Closes the free end of a towel rail and is the first thing that a hand or a towel meets.

- Rail: chromed tube, 14 mm outside. Its bore is as drawn and varies from 10.77 to 11.23 mm from lot to lot.
- The cap must fit every lot without any machining of the tube, and stay on when a towel is dragged off.
- It may stand no more than 3 mm beyond the tube's end, and no more than 20 mm into it.
- No edge that catches threads or skin; no visible step to the tube.
- Bright chrome to match, with steam, water and cleaners.
- Quantity: 40,000 a year.

A press fit is out, because the bore varies by almost half a millimetre. The cap is bonded instead. Its plug is 10.7 mm across, so it enters the smallest bore with 0.07 mm to spare, and adhesive fills the 0.53 mm left in the largest. A length of 6 mm gives the bond its area, and a small chamfer leads it in.

The head is 14 mm across, like the tube, and 2 mm high. The plug does not centre it: in the largest bore the head could sit 0.27 mm to one side, a step that shows and catches. So a lined V-block must hold head and tube in line until the adhesive has set; only then are they flush. Its face is crowned by 0.4 mm and its edge rounded to 1 mm, so towels slide off.

It is turned from C360 brass bar, crowned, necked and parted off in one chucking, then polished and plated like the rail.

CAD program (CadQuery, mm):

```python
"""End cap."""

import math

import cadquery as cq

EDGE = 0.2  # broken edges
LEAD = 0.5  # lead-in chamfers
ARM_D = 14
ARM_WALL = 1.5
END_CAP_H, END_CAP_CROWN, END_CAP_R = 2, 0.4, 1
END_PLUG_D, END_PLUG_L = ARM_D - 2 * ARM_WALL - 0.3, 6  # bonded into the raw tube
d = ARM_D
height = END_CAP_H
crown = END_CAP_CROWN
edge_r = END_CAP_R
plug_d = END_PLUG_D
plug_l = END_PLUG_L

# crown: a spherical dome, level at the axis
dome_r = ((d / 2) ** 2 + crown**2) / (2 * crown)
dome_mid = (d / 4, height - dome_r + math.sqrt(dome_r**2 - (d / 4) ** 2))

body = (
    cq.Workplane("XZ")
    .moveTo(0, height)
    .lineTo(0, -plug_l)
    .lineTo(plug_d / 2 - EDGE, -plug_l)
    .lineTo(plug_d / 2, LEAD - plug_l)
    .lineTo(plug_d / 2, 0)
    .lineTo(d / 2, 0)
    .lineTo(d / 2, height - crown)
    .threePointArc(dome_mid, (0, height))
    .close()
    .revolve(360, (0, 0, 0), (0, 1, 0))
)

# round the rim between the cap's side and its crown
body = body.faces("%CYLINDER").faces(">Z").edges(">Z").fillet(edge_r)

result = body
```
